Empty carrier tape leaves our tape feeder through a channel that is open on the frame's near face. Please design the cover that closes it; 3,000 a year.

Datum is the rearmost of three M2.5 threads in that face, x forward, y up. The others are at (71.5, 7.5) and (179, 21.5). An M3 set screw in the same face, at (179.5, 3.5), must stay within reach of its key. The channel runs back between y = 11 and 15.5 from x = 199 to 66, then slopes down at 30 degrees and ends near (28, -8).

A 4 mm air tube hangs below the frame there. Its lowest point is about (36, -17), with its centre 9.5 mm behind the near face. Shield it from below, up to x = 64.

Ahead of x = 190 a clamp plate swings 1.0 mm above the near face and must not rub. The cover comes off when lost components have to be shaken out. It carries no load; the air is dry and at room temperature.

The clamp plate sets the thickness: 0.8 mm sheet leaves 0.2 under it. Stainless 304 needs no coating, which would use up part of that gap, and it stands handling when the cover is taken off.

The blank is laser-cut to follow the channel, so one flat piece closes both the straight run and the slope. A notch in its lower edge leaves the set screw open. Three 2.9 mm holes take the M2.5 screws, with 0.4 mm of play for the positions of the threads.

Along the lower edge a flange 36.5 mm long is bent toward the frame. It reaches 11.8 mm behind the near face and passes just under the air tube, so the shield needs no second piece. The bend also stiffens the thin sheet at its rear. A polishing brush rounds the cut edges by 0.2 mm, because people handle them.

CAD program (build123d, mm):

```python
"""Side cover. The brief's datum, the rearmost thread, is at (84.5, 2) here; z runs outward from the frame's near face."""

from math import atan2, degrees, radians, tan
from build123d import *

COVER_T = 0.8
COVER_SCREWS = [Vector(84.5, 2), Vector(156, 9.5), Vector(263.5, 23.5)]


def heading(v):
    return degrees(atan2(v.Y, v.X))


def at(p, z=0, angle=0):
    return Location((p.X, p.Y, z), (0, 0, angle))


def outline(*corners):
    """A polygon; each corner is (x, y) or (x, y, radius)."""
    points, arcs, ends = [Vector(c[:2]) for c in corners], [], []
    for k, (p, corner) in enumerate(zip(points, corners)):
        back, on = (points[k - 1] - p).normalized(), (points[(k + 1) % len(points)] - p).normalized()
        run = corner[2] / tan(radians(back.get_angle(on)) / 2) if len(corner) == 3 else 0
        ends += [p + back * run, p + on * run]
        if run:
            arcs.append(Edge.make_tangent_arc(ends[-2], -back, ends[-1]))
    face = Face(Wire(arcs + [Edge.make_line(a, b) for a, b in zip(ends[1::2], ends[2::2] + ends[:1])]))
    return face if face.normal_at().Z > 0 else -face


def oblong(x0, y0, x1, y1, *radius):
    return outline((x0, y0, *radius), (x1, y0, *radius), (x1, y1, *radius), (x0, y1, *radius))


def holes(d, *places):
    with Locations(*places):
        Hole(d / 2)


def bend(plane, a, b, t, angle, leg=0, corner=0, inside=1):
    """Bends the sheet that lies on plane at its edge a-b, with an inner radius of inside x t, on to the left of a-b. Gives the plane at the end of the leg."""
    a, b = Vector(a), Vector(b)
    edge, width = plane.location * at(a, 0, heading(b - a)), (b - a).length
    centre = Pos(0, 0, (inside + 1) * t if angle > 0 else -inside * t)
    revolve(edge * Rot(90, 0, 0) * oblong(0, 0, width, t).face(), Axis((0, 0, 0), (angle, 0, 0)).located(edge * centre), abs(angle))
    after = edge * centre * Rot(angle, 0, 0) * centre.inverse()
    if leg:
        tip = (corner,) if corner else ()
        extrude(after * outline((0, 0), (width, 0), (width, leg, *tip), (0, leg, *tip)), t)
    return Plane(after * Pos(0, leg))


with BuildPart() as cover:
    extrude(outline((77, 9, 2), (77, -17.5, 2), (92, -17.5, 1), (95, -13.5, 2), (110, -13.5, 1), (112, -15), (148.5, -15), (150, 6.5, 5), (259, 6.5, 1),
                    (260, 10, 2), (268, 10, 2), (269, 6.5, 1), (284, 6.5, 2), (284, 27.5, 2), (261, 27.5, 3), (255, 25.5, 3), (156, 25.5, 30), (135, 18, 10),
                    (115, 16.5, 3), (111, 9, 2)), COVER_T)
    holes(2.9, *COVER_SCREWS)
    bend(Plane.XY, (148.5, -15), (112, -15), COVER_T, -90, 11, 1)

result = cover.part
```
